Please design the tilting carrier for a 30 g camera: case 28 x 28 mm, 10 mm deep at its sides, lead 3 mm thick. Users change it by hand.

Datum: tilt axis and the head's mid-plane. z is the way the camera looks, x runs backwards when it looks up, and y points to the driven side.

- The tilt servo turns with this part. Its case fills x −6 to 16.6 and z ±6. Its tabs need a seat facing +y at y 2.5, with 2.3 mm tab holes at x −8.6 and 19.2, z 0.
- A fixed nylon peg, 4.5 mm across, lies on the axis from y −17 to −19.6.
- Fixed cheeks stand from 15 to 17 mm each side of the mid-plane. Their tips are rounded at 5.1 mm about the axis.

It swings forward by 150° from looking up. The servo stalls at 0.118 N m. Air runs from dry to humid. We build 100,000 a year.

Changing the camera by hand means snap clips, and these need a strain of about 2% at each change. I take PA6, injection moulded.

The 2 mm plate starts at z 6.2, just above the servo and 1.1 mm outside the cheek tips. Ahead of the axis it narrows to 26.4 mm, so it swings between the cheeks.

The clips stand 28.2 mm apart and lean in by 3°, so they still press on the camera when moisture swells the plate. Their 0.6 mm hooks sit 10.2 mm up. A slot beneath each lets a core blade form it without a side core. Low stops limit sliding, and two barbed prongs beside a 3.2 mm notch hold the lead.

A ring with a 4.9 mm bore runs on the peg, 0.6 mm off the cheek. Two 2 mm thick posts take tapping screws through the servo's tabs. Stall puts 0.118 / 0.0278 = 4.2 N across each, on about 1.7 mm of thread. Ring and post holes need side cores.

The model, in CadQuery:

```python
"""Platform."""

from math import acos, atan2, cos, degrees, hypot, radians, sin, tan
import cadquery as cq

DRAFT = 1
SLOPE = tan(radians(DRAFT))
EDGE_R = 0.4
ROOT_R = 0.4
EJECTOR_D = 2.8
EJECTOR_DEPTH = 0.1
BRACKET_SCREW = (2, 8, 3.8, 1.66)
BRACKET_PILOT = 1.6
CASE_L = 22.6
CASE_END = 6  # output axis to the nearer end
CASE_MID = CASE_END - CASE_L / 2
TAB_PITCH = 27.8
SPLINE_TOP = 14.3
HORN_T = 1.5
HUB_WEB = 1.7
CHEEK_Y = 17
PEG_D = 4.5
TAB_Y = CHEEK_Y + HORN_T - HUB_WEB - SPLINE_TOP  # the face that the tilt servo's tabs bear on
PLATE_L, PLATE_W, PLATE_T, PLATE_FRONT, PLATE_UNDER = 38.5, 35.2, 2, -8.8, 6.2
PLATE_REAR, PLATE_TOP = PLATE_FRONT + PLATE_L, PLATE_UNDER + PLATE_T
PLATE_R, NOSE_W, NOSE_R, SHOULDER_X, SHOULDER_R = 7.5, 26.4, 1, 0.7, 3
PIVOT_PLAY, SIDE_PLAY = 0.4, 0.6  # the ring runs on the peg, nylon on nylon, and clears the cheek even with a servo whose spline is 0.3 low
LUG_IN, LUG_T, LUG_END, RING_D, RING_BORE = CHEEK_Y + SIDE_PLAY, 1.8, 15, 8.6, PEG_D + PIVOT_PLAY
POST_T, POST_R, POST_FOOT = 2, 2.2, 26  # the tab screws cut their thread right through, and their points stand out behind
POST_X = [-CASE_MID + side * TAB_PITCH / 2 for side in (-1, 1)]
CAMERA_W, CAMERA_H = 28, 10  # the clips take a cased 28 x 28 FPV camera, 10 deep at its sides
CLIP_LEAN, HOOK_ROOM = 3, 0.2  # their inner faces lean in and press on it, also once the nylon has swollen, and the hooks close with room over it
HOOK, HOOK_H, HOOK_LAND, CLIP_TIP, SLOT_W = 0.6, 2.2, 0.5, 0.8, 2.8
CLIP_X, CLIP_W, CLIP_GAP, CLIP_T, CLIP_H, CLIP_FOOT = 11.8, 15, CAMERA_W + 0.2, 1.3, CAMERA_H + HOOK_ROOM + HOOK_H, 1.5
STOP_T, STOP_H, STOP_BEVEL = 1.2, 2.9, 0.5
REAR_STOP_X, REAR_STOP_W = 28.2, 14.8
FRONT_STOP_X, FRONT_STOP_Y, FRONT_STOP_W = -4.2, 3.3, 6.6
NOTCH_Y, NOTCH_W, NOTCH_L = -8.2, 3.2, 4.2
PRONG_X, PRONG_T, PRONG_W, PRONG_H, BARB, BARB_H = -7.2, 1.6, 2.2, 4.2, 0.5, 1.7
PLATE_EJECTORS = [(24.5, -10.5), (-2, 9), (-1, -9), (12, 7)]


def across(y):
    """The workplane of a side view at y; its normal points to -y."""
    return cq.Workplane("XZ", origin=(0, y, 0))


def round_corners(plate, radius, *points):
    middle = PLATE_UNDER + PLATE_T / 2
    edges = [plate.edges(cq.selectors.NearestToPointSelector((*point, middle))).val() for point in points]
    return plate.newObject(edges).fillet(radius)


def touch_angle(centre, radius, point, side):
    """Where a line from the point touches the circle, as an angle about its centre."""
    dx, dy = point[0] - centre[0], point[1] - centre[1]
    return degrees(atan2(dy, dx)) + side * degrees(acos(radius / hypot(dx, dy)))


def on_circle(centre, radius, angle):
    return centre[0] + radius * cos(radians(angle)), centre[1] + radius * sin(radians(angle))


def hanging_outline(y, x, radius, foot_from, foot_to):
    """A round end about (x, 0), with straight flanks up to its foot under the plate."""
    centre, front, back = (x, 0), (foot_from, PLATE_UNDER), (foot_to, PLATE_UNDER)
    return (
        across(y)
        .moveTo(*on_circle(centre, radius, touch_angle(centre, radius, front, 1)))
        .threePointArc((x, -radius), on_circle(centre, radius, touch_angle(centre, radius, back, -1)))
        .lineTo(*back)
        .lineTo(*front)
        .close()
    )


def plate_blank():
    side, nose, lug = PLATE_W / 2, NOSE_W / 2, LUG_IN + LUG_T
    plate = (
        cq.Workplane("XY", origin=(0, 0, PLATE_UNDER))
        .polyline([(PLATE_FRONT, -nose), (SHOULDER_X, -nose), (SHOULDER_X, -lug), (LUG_END, -lug), (LUG_END + 2 * (lug - side), -side), (PLATE_REAR, -side),
                   (PLATE_REAR, side), (SHOULDER_X, side), (SHOULDER_X, nose), (PLATE_FRONT, nose)])
        .close()
        .extrude(PLATE_T)
    )
    plate = round_corners(plate, PLATE_R, (PLATE_REAR, -side), (PLATE_REAR, side))
    plate = round_corners(plate, SHOULDER_R, (SHOULDER_X, side))
    return round_corners(plate, NOSE_R, (PLATE_FRONT, -nose), (PLATE_FRONT, nose), (SHOULDER_X, nose), (SHOULDER_X, -nose))


def clip_section():
    """One clip from the front, as (y, z). Its back has the usual draft and its inner face leans in further; the core reaches its hook through the slot."""
    root, top = CLIP_GAP / 2, PLATE_TOP + CLIP_H
    under = top - HOOK_H
    inner, outer = root - (under - PLATE_TOP) * tan(radians(CLIP_LEAN)), root + CLIP_T - CLIP_H * SLOPE
    return [(root, PLATE_TOP), (root + CLIP_T + CLIP_FOOT, PLATE_TOP), (root + CLIP_T, PLATE_TOP + CLIP_FOOT), (outer, top), (outer - CLIP_TIP, top),
            (inner - HOOK, under + HOOK_LAND), (inner - HOOK, under), (inner, under)]


post_foot = POST_R + PLATE_UNDER * SLOPE
clips = (
    cq.Workplane("YZ", origin=(CLIP_X, 0, 0))
    .polyline(clip_section())
    .close()
    .extrude(CLIP_W, both=True)
    .faces(">Z")
    .edges("|X")
    .fillet(EDGE_R)
    .mirror("XZ", union=True)
    .intersect(
        cq.Workplane("XY", origin=(CLIP_X, 0, PLATE_TOP))
        .rect(CLIP_W, PLATE_W)
        .extrude(CLIP_H + 1, taper=DRAFT / 2)
    )
)

platform = plate_blank().faces(">Z").edges().fillet(EDGE_R)

# Slots under the hooks, and the notch for the camera's lead
slots = (
    cq.Workplane("XY", origin=(CLIP_X, 0, PLATE_UNDER))
    .rarray(1, CLIP_GAP - SLOT_W, 1, 2)
    .rect(CLIP_W, SLOT_W)
    .extrude(PLATE_T)
)
notch = cq.Workplane("XY", origin=(PLATE_FRONT, NOTCH_Y, PLATE_UNDER)).slot2D(2 * NOTCH_L, NOTCH_W).extrude(PLATE_T)
platform = platform.cut(slots).cut(notch).union(clips)

stops = (
    cq.Workplane("XY", origin=(0, 0, PLATE_TOP))
    .moveTo(REAR_STOP_X, 0)
    .rect(STOP_T, REAR_STOP_W)
    .moveTo(FRONT_STOP_X, FRONT_STOP_Y)
    .rect(STOP_T, FRONT_STOP_W)
    .extrude(STOP_H, taper=DRAFT)
    .faces(">Z")
    .edges("|Y")
    .filter(lambda edge: FRONT_STOP_X < edge.Center().x < REAR_STOP_X)
    .chamfer(STOP_BEVEL)
)
platform = platform.union(stops)

# Two barbed prongs keep the lead in the notch
gap, barb = NOTCH_W / 2, PRONG_H - BARB_H
prong = [(gap, 0), (gap + PRONG_W, 0), (gap + PRONG_W / 2, PRONG_H), (gap, PRONG_H), (gap - BARB, barb + HOOK_LAND), (gap - BARB, barb), (gap - barb * SLOPE, barb)]
for side in (-1, 1):
    platform = platform.union(
        cq.Workplane("YZ", origin=(PRONG_X, 0, 0))
        .polyline([(NOTCH_Y + side * y, PLATE_TOP + z) for y, z in prong])
        .close()
        .extrude(PRONG_T / 2, both=True)
    )

# Ring lug and the two posts for the servo's tabs
lug = (
    hanging_outline(-LUG_IN, 0, RING_D / 2, SHOULDER_X, LUG_END)
    .moveTo(0, 0)
    .circle(RING_BORE / 2)
    .extrude(LUG_T)
)
gusset = (
    across(TAB_Y)
    .polyline([(POST_X[0] - post_foot, PLATE_UNDER), (PLATE_FRONT, PLATE_UNDER), (PLATE_FRONT, PLATE_TOP - EDGE_R)])
    .close()
    .extrude(POST_T)
)
posts = (
    hanging_outline(TAB_Y, POST_X[0], POST_R, POST_X[0] - post_foot, POST_X[0] + post_foot)
    .extrude(POST_T)
    .union(hanging_outline(TAB_Y, POST_X[1], POST_R, POST_X[1] - post_foot, POST_FOOT).extrude(POST_T))
    .union(gusset)
    .copyWorkplane(cq.Workplane("ZX", origin=(0, TAB_Y, 0)))
    .pushPoints([(0, x) for x in POST_X])
    .cskHole(BRACKET_PILOT, BRACKET_SCREW[0], 90, depth=POST_T)
)
platform = platform.union(lug).union(posts)

# Draft on the lug's inner face and the posts' backs
drop = PLATE_UNDER + RING_D / 2
platform = platform.cut(
    cq.Workplane("YZ")
    .polyline([(-LUG_IN, PLATE_UNDER), (-LUG_IN - drop * SLOPE, -RING_D / 2), (TAB_Y - POST_T + drop * SLOPE, -RING_D / 2), (TAB_Y - POST_T, PLATE_UNDER)])
    .close()
    .extrude(PLATE_L, both=True)
)
post_root = ((POST_X[1] - post_foot + POST_FOOT) / 2, TAB_Y - POST_T, PLATE_UNDER)
platform = platform.edges(cq.selectors.NearestToPointSelector(post_root)).fillet(ROOT_R)

platform = platform.cut(
    cq.Workplane("XY", origin=(0, 0, PLATE_UNDER))
    .pushPoints(PLATE_EJECTORS)
    .circle(EJECTOR_D / 2)
    .extrude(EJECTOR_DEPTH)
)

result = platform
```
